This gear sits on the shaft of a tiny toy motor and drives the first wheel of a reduction. Distances are from the motor's front face.

- Shaft: plain steel, 0.8 mm across, ending at 4.0 mm.
- Driven wheel: nylon, 27 teeth, module 0.3, 20 degrees, profile shift -0.4, tip diameter 8.46 mm. It lies between 1.4 and 2.7 mm, on an axis 5.4 mm away.
- Reduction at this mesh: 3:1.
- The motor is fitted with the gear already on it, through a 3.9 mm hole in a wall that reaches from 0 to 1.2 mm.
- Torque 0.08 mN m stalled; about 10,000 rpm in both directions.
- It must not slip on the shaft, even if the bore comes out slightly wide.
- 200,000 a year.

3:1 against 27 teeth means nine teeth. So few would be undercut badly, so I shift the profile out by 0.4, which also matches the wheel's -0.4 at 5.4 mm centres. The tips come to 3.48 mm and pass the 3.9 mm hole. The roots are cut deep, to 2.1 mm, and clear the wheel's tips by 0.12 mm, with room for the nylon to swell.

Acetal runs well on nylon and moulds accurately at this size. The load is only 0.06 N at the teeth, so the grip on the shaft matters more. A hard press could split the 0.66 mm wall under the roots. The bore is therefore just 0.015 mm under the shaft, and three narrow ribs reach 0.05 mm into the shaft's radius. They crush, and still hold in a wide bore. A small chamfer starts the shaft. At 2.8 mm long and flush with the shaft's end, the gear covers the whole wheel.

The model, in build123d:

```python
"""Pinion. The bore is a light press that spares the hub; three narrow ribs in it crush, and hold even if it comes out wide. It goes on flush with the shaft's end. z = 0 is its chamfered end, which faces the motor, 1.2 mm from the motor's front face."""

import math
from build123d import *

MODULE, SHIFT, PINION_ADDENDUM, BACKLASH, PRESSURE_ANGLE = 0.3, 0.4, 0.9, 0.06, 20
PINION_DEDENDUM = 1.4  # the pinions' round roots stay clear of the wheels' tips when the nylon has swollen
PINION_TEETH = 9
MOTOR_PINION_FACE = 2.8
ROOT_ROUND = 0.08
MOTOR_SHAFT_D = 0.8
PINION_GRIP, CRUSH, CRUSH_R = 0.015, 0.05, 0.2  # the pinion's bore and its ribs


def polar(centre, radius, angle):
    return (centre[0] + radius * math.cos(math.radians(angle)), centre[1] + radius * math.sin(math.radians(angle)))


MIN_Z = (Align.CENTER, Align.CENTER, Align.MIN)


def gear_outline(teeth, shift):
    """Involute teeth, the first on +x. Pinions are shifted out, their tips topped and their roots deepened; wheels are shifted in."""
    angle = math.radians(PRESSURE_ANGLE)
    pitch = MODULE * teeth / 2
    addendum, dedendum = (PINION_ADDENDUM, PINION_DEDENDUM) if shift > 0 else (1, 1.25)
    base, root, tip = pitch * math.cos(angle), pitch + MODULE * (shift - dedendum), pitch + MODULE * (shift + addendum)
    thick = MODULE * (math.pi / 2 + 2 * shift * math.tan(angle)) - BACKLASH / 2

    def half_angle(r):
        roll = math.acos(min(base / r, 1))
        return math.degrees(thick / (2 * pitch) + math.tan(angle) - angle - math.tan(roll) + roll)

    edges = []
    for k in range(teeth):
        middle = 360 * k / teeth
        rise, fall = ([polar((0, 0), r, middle + side * half_angle(r)) for r in (root + ROOT_ROUND, base, (base + tip) / 2, tip)] for side in (-1, 1))
        edges += [Edge.make_line(*rise[:2]), Edge.make_three_point_arc(*rise[1:]), Edge.make_line(rise[3], fall[3]),
                  Edge.make_three_point_arc(*fall[:0:-1]), Edge.make_line(fall[1], fall[0]),
                  Edge.make_three_point_arc(fall[0], polar((0, 0), root, middle + 180 / teeth), polar((0, 0), root + ROOT_ROUND, middle + 360 / teeth - half_angle(root)))]
    return Face(Wire(edges))


def spur_gear(stages, bore):
    """Stages of (teeth, shift, face width), one on the other."""
    with BuildPart() as gear:
        z = 0
        for teeth, shift, face in stages:
            with BuildSketch(Plane.XY.offset(z)):
                add(gear_outline(teeth, shift))
            extrude(amount=face)
            z += face
        Hole(bore / 2)
    return gear.part


def bore_mouths(part, bore):
    """Both edges of a bore along z, the lower first."""
    return part.edges().filter_by(GeomType.CIRCLE).filter_by(lambda e: e.is_closed and abs(e.radius - bore / 2) < 0.005).sort_by(Axis.Z)


bore = MOTOR_SHAFT_D - PINION_GRIP
with BuildPart() as pinion:
    add(spur_gear([(PINION_TEETH, SHIFT, MOTOR_PINION_FACE)], bore))
    chamfer(bore_mouths(pinion, bore)[0], bore / 10)
    with Locations((0, 0, MOTOR_SHAFT_D / 10)), PolarLocations(MOTOR_SHAFT_D / 2 - CRUSH + CRUSH_R, 3, 60):
        Cylinder(CRUSH_R, MOTOR_PINION_FACE - MOTOR_SHAFT_D / 10, align=MIN_Z)

result = pinion.part
```
